This tube carries a front rotor of a folding farm drone. Positions run from the rotor axis, x outward along the arm.
- Hinge knuckle: seat bored 51.0 mm, from a shoulder at x = −502 to x = −417; the tube is bonded into it with epoxy. An M5 dog screw enters at x = −463, from the left on one arm and the right on the other.
- Motor mount: grips a 50.8 mm diameter from x = −66 to 36. Its 6 mm peg enters from above at x = −10 and sets the roll.
- Speed controller: lies on top; its 30 mm round cable spigot enters at x = −212.
- A cable bundle 17 mm thick runs inside from the hinge to the controller.
- Thrust: 440 N upward at x = 0.
- Rain, washing and fertiliser dust.
- Quantity: 8,000 a year.

Two sections matter. At the knuckle's mouth the moment is 440 × 0.417 = 183 N m. At the cable opening it is only 93 N m, but a 30 mm hole is missing from the top.

I take 50.8 x 2 mm tube, which fits both seats. The full section carries 183 N m at 51 MPa. With the hole cut out, the second moment of area drops from 91,000 to about 49,000 mm⁴, and the nominal stress at the hole's edge is also about 50 MPa. Lift puts that side in compression. 7075-T6 yields near 500 MPa, so the opening needs no doubler even with the stress raised at its edge.

The tube is sawn to 538 mm, drilled in a jig and anodised. The peg hole is 6.3 mm. The 5.1 mm dog holes are drilled on both sides, so left and right arms share the tube.

CAD program (CadQuery, mm):

```python
"""Front outer tube."""

import cadquery as cq

TUBE_D, TUBE_WALL = 50.8, 2
DOG_HOLE = 5.1
FOLD_AT = -509
KNUCKLE_START = 2
TUBE_STOP = 5
TUBE_END, PEG_X, PEG_D = 36, -10, 6
ESC_X = -152
ESC_INLET, INLET_D = -60, 30

KNUCKLE_DOG = 46

start = FOLD_AT + KNUCKLE_START + TUBE_STOP

tube = (
    cq.Workplane("YZ")
    .workplane(offset=start)
    .circle(TUBE_D / 2)
    .circle(TUBE_D / 2 - TUBE_WALL)
    .extrude(TUBE_END - start)
)

# Holes made after forming
dog_holes = (
    cq.Workplane("XZ")
    .center(FOLD_AT + KNUCKLE_DOG, 0)
    .circle(DOG_HOLE / 2)
    .extrude(TUBE_D, both=True)
)
peg_hole = cq.Workplane("XY").center(PEG_X, 0).circle((PEG_D + 0.3) / 2).extrude(TUBE_D)
inlet = cq.Workplane("XY").center(ESC_X + ESC_INLET, 0).circle(INLET_D / 2).extrude(TUBE_D)

result = tube.cut(dog_holes).cut(peg_hole).cut(inlet)
```
